- Clamps the front bearings' outer rings in a boring head and keeps flood coolant from them. 200 a year.
- Datum: x back from the housing's front face, on the spindle axis.
- Housing: 125 bore; O-ring 2.5 thick in a step 131.5 across; eight M8 threads on 173, 20 deep, straddling the centre lines.
- Outer rings, 112 inside, start at x 8 and need a nip of 0.02. Each stack may be up to 0.75 short.
- Turning at 6,000 rpm: nose 128.57 across up to x −15; collar 92 up to −6; seal ring 111 across from −10 to 7, whose first 4 is a lip with 101 bore.
- Keep 0.4 radial and 1 axial clearance.
- The cap may reach forward to x −35. The slide lies 110 below the axis.
- Forward pull 2 kN. Coolant that gets in must run out below.

No rubber lip survives the nose's 40 m/s, so the cap seals by gaps and drains. It is turned from a C45 ring, 196 across with a flange 30 thick.

The 129.5 bore leaves 0.47 round the nose. Behind its mouth a trap slopes out to 136 and empties through three 8 mm drains, which pass between the two lowest screws. A web with a 93 bore stands behind the trap. A face groove from 100 to 112 takes the seal ring's lip, and a 118 catch groove has its own 6 mm drain.

The spigot is 8.02 long and gives the nip. For a short stack the flange face is ground back, which lengthens the spigot and leaves the labyrinth gaps as they were.

The eight screws carry only 250 N each from the pull. Their heads sink into counterbores 11 deep, below the front face.

CAD program (CadQuery, mm):

```python
"""Front cap. Its z runs back from its own front face, at x -30 from the housing's, and its +X side points down."""

import cadquery as cq

FRONT_LAND = 112
FRONT_OD = 125
SPIGOT_L = 8
SPIGOT_PLAY = 0.1
NIP = 0.02  # the cap clamps the outer rings by this; its flange is ground back by what narrow bearings lack, up to 0.75
GAP, END_GAP = 0.5, 1  # between turning and standing faces: radial, axial
NOSE_BACK = -15
COLLAR_D = 92
COLLAR_X = -6
CAP_D, CAP_T, CAP_BORE, CAP_PCD, CAP_SCREWS = 196, 30, 129.5, 173, 8
CAP_CBORE = 14
CAP_CBORE_H = 11
CAP_HOLE = 9
TRAP_D, TRAP_FROM, TRAP_TO = 136, 3, 14  # coolant trap round the nose
DRAIN_D, DRAIN_Z, DRAIN_ANGLES = 8, 11, (-10, 0, 10)  # its drains
LIP_D, LIP_L = 101, 4  # labyrinth lip
CATCH_D, CATCH_W, WEEP_D = 118, 3, 6  # groove that catches what the lip throws off, and its own drain


def cap_outside(d, thick, seat, nip=0):
    """Flange and spigot of a cap, from its outer face."""
    spigot, end = seat - SPIGOT_PLAY, thick + SPIGOT_L + nip
    return [(d - 1, 0), (d, 0.5), (d, thick - 0.5), (d - 1, thick), (spigot, thick), (spigot, end - 1), (spigot - 1, end)]


WEB_FROM, WEB_TO, WEB_BORE = CAP_T + NOSE_BACK + END_GAP, CAP_T + COLLAR_X - END_GAP, COLLAR_D + 2 * GAP
CATCH_Z = WEB_TO + GAP
DRAINS = [(DRAIN_D, DRAIN_Z, angle, CAP_BORE) for angle in DRAIN_ANGLES] + [(WEEP_D, CATCH_Z, 0, FRONT_LAND)]
FRONT_CAP_OUTSIDE = cap_outside(CAP_D, CAP_T, FRONT_OD, NIP)
FRONT_CAP_INSIDE = [(CAP_BORE + 1, 0), (CAP_BORE, 0.5), (CAP_BORE, TRAP_FROM), (TRAP_D, DRAIN_Z), (TRAP_D, TRAP_TO), (CAP_BORE, TRAP_TO), (CAP_BORE, WEB_FROM),
                    (WEB_BORE, WEB_FROM), (WEB_BORE, WEB_TO), (FRONT_LAND, WEB_TO), (FRONT_LAND, CAP_T + SPIGOT_L + NIP)]

cap = (
    cq.Workplane("XZ")
    .polyline([(d / 2, z) for d, z in FRONT_CAP_OUTSIDE + FRONT_CAP_INSIDE[::-1]])
    .close()
    .revolve(360, (0, 0), (0, 1))
    .faces("<Z")
    .workplane(origin=(0, 0, 0))
    .polarArray(CAP_PCD / 2, 180 / CAP_SCREWS, 360, CAP_SCREWS)
    .cboreHole(CAP_HOLE, CAP_CBORE, CAP_CBORE_H)
)

# Face groove for the labyrinth lip, catch groove behind it, and the drains at the bottom
lip_groove = (
    cq.Workplane("XY", origin=(0, 0, WEB_TO))
    .circle(FRONT_LAND / 2)
    .circle(LIP_D / 2 - GAP)
    .extrude(-LIP_L)
)
catch_groove = cq.Workplane("XY", origin=(0, 0, CATCH_Z)).circle(CATCH_D / 2).extrude(CATCH_W)
cap = cap.cut(lip_groove).cut(catch_groove)
for d, z, angle, bore in DRAINS:
    drain = (
        cq.Workplane("YZ", origin=(CAP_D / 2, 0, z))
        .circle(d / 2)
        .extrude(-((CAP_D - bore) / 2 + 1))
        .rotate((0, 0, 0), (0, 0, 1), angle)
    )
    cap = cap.cut(drain)

result = cap
```
